- A hose guide leads hoses in a loop over a curved steel floor beside a machine's column. This part is the wall along one edge of that floor.
- Datum: the loop's centre; "out" is away from the column.
- Floor: 1.9 mm sheet, hose side at radius 128 mm. Its curve starts level with the centre on the column side, goes over the top and ends 29 degrees below level on the out side. From there it runs 425 mm straight, back toward the column, and then turns vertical 96 mm on the column side of the centre.
- Hoses and cables lie 22 mm deep on it.
- Three cross ties, 25 mm wide, close the trough 70, 210 and 350 mm down the straight run.
- A strap's top edge lies 2 mm below the centre on the column side. A bracket begins 513 mm below the centre.
- 2,400 a year. Load: hose weight and tugs by hand.

The wall has to follow the floor's curve and keep 22 mm of hoses in. Cut flat from 1.9 mm DC01 by laser, the curve costs nothing extra and needs no forming.

The inner edge runs at radius 126.1 mm, the floor's back face, so the wall covers the floor's whole edge and gives a corner to weld. The outer edge runs at 162 mm. That makes the trough 34 mm deep, 12 mm more than the hoses, and the ties lie on that edge. Standing on edge, the wall also stiffens the thin floor.

On the column side it stops level with the loop's centre, 2 mm above the strap. At the lower end the outer edge keeps its slope until it meets the vertical part of the floor. There it is cut off 6 mm wide instead of in a sharp point, 16 mm above the bracket.

The part in CadQuery (millimetres):

```python
"""Guide cheek."""

import math
import cadquery as cq

SKIN = 1.9
WALL = 3.42
PLATE = 6.35
DECK = 7.94
BEND_R = {SKIN: 2, WALL: 4, PLATE: 8, DECK: 10}
GUIDE_R = 128
GUIDE_OUT_R = 162
GUIDE_LEAN = 29
GUIDE_RUN = 425


def sin(degrees):
    return math.sin(math.radians(degrees))


def cos(degrees):
    return math.cos(math.radians(degrees))


def tan(degrees):
    return math.tan(math.radians(degrees))


GUIDE_OUT, GUIDE_DOWN = cq.Vector(cos(GUIDE_LEAN), -sin(GUIDE_LEAN)), cq.Vector(-sin(GUIDE_LEAN), -cos(GUIDE_LEAN))
GUIDE_KINK = GUIDE_OUT * (GUIDE_R - SKIN) + GUIDE_DOWN * (GUIDE_RUN + (BEND_R[SKIN] + SKIN) * tan(GUIDE_LEAN / 2))

r, outer = GUIDE_R - SKIN, GUIDE_OUT * GUIDE_OUT_R
inner = GUIDE_OUT * r
toe = outer + GUIDE_DOWN * ((outer.x - GUIDE_KINK.x - 6) / sin(GUIDE_LEAN))

result = (
    cq.Workplane("XY")
    .moveTo(-r, 0)
    .lineTo(-GUIDE_OUT_R, 0)
    .threePointArc((0, GUIDE_OUT_R), (outer.x, outer.y))
    .lineTo(toe.x, toe.y)
    .lineTo(GUIDE_KINK.x, toe.y)
    .lineTo(GUIDE_KINK.x, GUIDE_KINK.y)
    .lineTo(inner.x, inner.y)
    .threePointArc((0, r), (-r, 0))
    .close()
    .extrude(SKIN)
)
```
